Torch cables vary in length, so the wire feeder must slide by at least 25 mm in all on its mount before it is screwed fast. You design the mount it slides in; we need 300 a year.

x runs rearward from the elbow's axis, y from the middle, z upward. A stiff support, flat on top at z = 97, carries your piece from x = 84 to 310, with M6 screws at x = 150 and 240, y = ±36. Under the feeder hang three plastic bars, 169 long crosswise and 20 square, at x = 110, 277 and 327 in the middle position. Each has an M6 thread in both ends at z = 113.

The feeder's case is 172 wide, spans x = 64 to 340, and has its underside at z = 126. A fault may put welding voltage on it, so keep metal 3 mm away. Behind the case a cable bundle is to be strapped to your piece, and a thin lead must pass down near x = 350, y = -47. The feeder weighs 12 kg.

The bars' end threads ask for a wall on each side, so the rail is a channel open upward, 174.5 wide outside and 169.5 inside. A channel of 169 inside leaves the bars no play, and powder coat of some 0.08 on each wall makes it 0.16 too tight for them to drop in and slide. The 0.5 more leaves 0.3 after coating, which the end screws take up as they draw the walls onto the bars. The walls are 25 high and end at z = 122, 4 below the case that may be live.

The screws pass lengthwise slots of 6.6 at z = 113. The rearmost bar has the least travel, 11 forward and 19 back, so the feeder slides 30 in all. The rail runs from x = 64 to 408; the 68 behind the case hold the bundle's strap.

Two windows of 60 × 110 are cut in the floor. The rear one, round x = 350, lets the lead through, and each saves 0.13 kg at the end of a moving arm. The four holes for the support's screws lie in front of and behind the first window.

The support below gives the stiffness, so DC01 of 2.5 is enough. Slots, windows and holes are all cut by laser in the flat, then two bends finish the piece before powder coat.

The model, in CadQuery:

```python
"""Feeder rail. Its slots let the feeder slide to suit the torch cable."""

import cadquery as cq

CLEAR = {3: 3.4, 4: 4.5, 5: 5.5, 6: 6.6, 8: 9, 10: 11, 12: 13, 14: 15.5}

FEEDER_Y = 86
RAIL_X, RAIL_Z, RAIL_H, RAIL_T = (64, 408), 97, 25, 2.5
RAIL_SCREWS = [(x, y) for x in (150, 240) for y in (-36, 36)]
BAR_SCREW_Z = 113
BAR_PLAY = 0.25  # at each end of the plastic bars, before powder coat

(x0, x1), t, half = RAIL_X, RAIL_T, FEEDER_Y + 1 + BAR_PLAY


def channel(z, half_width, radius):
    """A block along the rail, standing on z, with its two long bottom edges rounded."""
    return (
        cq.Workplane("XY", origin=((x0 + x1) / 2, 0, z))
        .box(x1 - x0, 2 * half_width, RAIL_H, centered=(True, True, False))
        .edges("|X and <Z")
        .fillet(radius)
    )


rail = channel(RAIL_Z, half, 2 * t).cut(channel(RAIL_Z + t, half - t, t))

for start, end in ((76, 176), (190, 236), (248, 300), (312, 350)):
    slot = (
        cq.Workplane("XZ")
        .center((start + end) / 2, BAR_SCREW_Z)
        .slot2D(end - start - 8 + CLEAR[6], CLEAR[6])
        .extrude(half, both=True)
    )
    rail = rail.cut(slot)

screw_holes = (
    cq.Workplane("XY", origin=(0, 0, RAIL_Z))
    .pushPoints(RAIL_SCREWS)
    .circle(CLEAR[6] / 2)
    .extrude(t)
)
windows = (
    cq.Workplane("XY", origin=(0, 0, RAIL_Z))
    .pushPoints([(x, 0) for x in (195, 350)])
    .rect(60, 110)
    .extrude(t)
    .edges("|Z")
    .fillet(12)
)

result = rail.cut(screw_holes).cut(windows)
```
